Four of these, one on each leg of a spraying drone, carry its soft plastic liquid tank.

Datum: on the leg's axis at the height of its cross pin; x points away from the drone's centre, z up.
- Leg: upright round tube, 16 mm; a 4 mm pin, 24 mm long, crosses it along y.
- Tank underside: a cone that crosses the leg's axis at z 29 and falls toward the centre at 31.7°.
- The tank's side has an upright notch round the leg, 20 mm from its axis. A 14 mm round joins it to the cone, so it is upright only from z 24 up. The part must use it to keep the tank from shifting or turning.
- Down load: 66 N standing, about 100 N in a hard landing. Sideways: about 50 N.
- The tank must not dent or creep.
- Farm chemicals, sun, vibration.
- 800 a year.

A slope, a collar and a stop at odd angles would take several millings each. At 800 a year a mould is reasonable, and PA6 with 30% glass is stiff enough for thin walls.

The ramp follows the tank's cone. It is 24 mm wide and ends 52 mm in from the leg. Up to the round at the notch's foot it offers the tank about 740 mm², or 630 mm² seen from above, so once the soft wall has settled on it, 100 N presses with only about 0.16 MPa. The ramp is 3.4 mm thick, with a 3 mm web beneath that leads the load into the collar.

A curved nose, 16 mm wide, stands in the notch with 0.5 mm of play and takes the sideways load.

The collar is 48 mm tall, so the ramp's pull can tilt it on the leg by only about 0.6°, until its top edge bears. The ramp's tip then sinks by 0.5 mm, and the nose's top moves 0.3 mm toward the tank, within its play. The 4 mm pin sets its height.

The mould opens along the pin's hole, and ramp, web and nose have 0.5° of draft that way. A slide forms each half of the bore, which therefore widens from 16.3 mm in the middle toward both ends.

CAD program (FreeCAD, mm):

```python
"""Tank saddle. The leg runs along z and the pin along y; the ramp reaches toward -x, under the tank, and the nose stands in its notch."""

import math
import FreeCAD as App
import Part
from FreeCAD import Vector

LEAD_IN = 0.5
LEG_X = 125
LEG_Y = 110
TANK_TOP = 470
TANK_D = 356
TANK_BAND, TANK_DEEP, TANK_FLOOR_D = 80, 156, 110
TANK_SLOPE = (TANK_DEEP - TANK_BAND) / ((TANK_D - TANK_FLOOR_D) / 2)
LEG_NOTCH_R = 20
LEG_R = math.hypot(LEG_X, LEG_Y)
SADDLE_Z, SADDLE_PIN = 354, (4, 24, 0.5)  # an ISO 13337 spring pin through saddle and leg
SADDLE_W, SADDLE_BORE, SADDLE_FROM, SADDLE_TO, SADDLE_REACH, SADDLE_DRAFT = 24, 16.3, -12, 36, 52, 0.5
RAMP_T, NOSE_T, NOSE_W, NOSE_TO, NOSE_PLAY, SADDLE_WEB = 4, 4, 16, 34, 0.5, 3


def ramp(x, under=0):
    """A point on the tank's cone or under it, from a saddle's pin."""
    return x, TANK_TOP - TANK_DEEP + (LEG_R + x - TANK_FLOOR_D / 2) * TANK_SLOPE - SADDLE_Z - under


def drafted(points, width):
    """A plate from a counterclockwise outline of (x, z) points, widest at y = 0 and drafted to both sides."""
    middle = [Vector(x, 0, z) for x, z in points]
    inset = width / 2 * math.tan(math.radians(SADDLE_DRAFT))
    inner = []
    for i, corner in enumerate(middle):
        a = (corner - middle[i - 1]).normalize()
        b = (middle[(i + 1) % len(middle)] - corner).normalize()
        inner.append(corner + (b - a) * (inset / (a.x * b.z - a.z * b.x)))
    sides = [[p + Vector(0, y, 0) for p in inner] for y in (-width / 2, width / 2)]
    faces = []
    for side in sides:
        faces.append(Part.Face(Part.makePolygon(side + side[:1])))
        for i in range(len(middle)):
            faces.append(Part.Face(Part.makePolygon([middle[i - 1], middle[i], side[i], side[i - 1], middle[i - 1]])))
    return Part.Solid(Part.Shell(faces))


def saddle_core(end):
    """Half of a saddle's bore, which widens from the middle to the end at this height."""
    waist = (SADDLE_FROM + SADDLE_TO) / 2
    wide, chamfer_z = SADDLE_BORE + 2 * abs(end - waist) * math.tan(math.radians(SADDLE_DRAFT)), end - math.copysign(LEAD_IN, end)
    outward = Vector(0, 0, math.copysign(1, end))
    bore = Part.makeCone(SADDLE_BORE / 2, wide / 2, abs(chamfer_z - waist), Vector(0, 0, waist), outward)
    lead_in = Part.makeCone(wide / 2, wide / 2 + LEAD_IN, LEAD_IN, Vector(0, 0, chamfer_z), outward)
    return bore.fuse(lead_in)


tip, nose = -SADDLE_REACH, NOSE_PLAY - LEG_NOTCH_R
back = nose + NOSE_T

# nose
saddle = drafted([ramp(nose - 1, 1), ramp(back, 1), (back, NOSE_TO), (nose - 1, NOSE_TO)], NOSE_W)
saddle = saddle.common(Part.makeCylinder(-nose, 2 * SADDLE_TO, Vector(0, 0, -SADDLE_TO)))
# ramp
ramp_plate = drafted([ramp(tip), ramp(tip, RAMP_T), ramp(back, RAMP_T), ramp(back)], SADDLE_W)
# web, its lower corner 0.01 clear of the collar's wall so that the two don't touch at a tangent
web = drafted(
    [ramp(tip + 1, RAMP_T - 1), (-SADDLE_W / 2 - 0.01, SADDLE_FROM + 2), (0, SADDLE_FROM + 2), (0, NOSE_TO - 1), (back - 1, NOSE_TO - 1), ramp(back - 1, RAMP_T - 1)],
    SADDLE_WEB,
)
# collar
collar = Part.makeCylinder(SADDLE_W / 2, SADDLE_TO - SADDLE_FROM, Vector(0, 0, SADDLE_FROM))
for part in (ramp_plate, web, collar):
    saddle = saddle.fuse(part).removeSplitter()

for end in (SADDLE_FROM, SADDLE_TO):
    saddle = saddle.cut(saddle_core(end))
saddle = saddle.cut(Part.makeCylinder(SADDLE_PIN[0] / 2, 2 * SADDLE_W, Vector(0, -SADDLE_W, 0), Vector(0, 1, 0)))

result = saddle.removeSplitter()
Part.show(result)
```
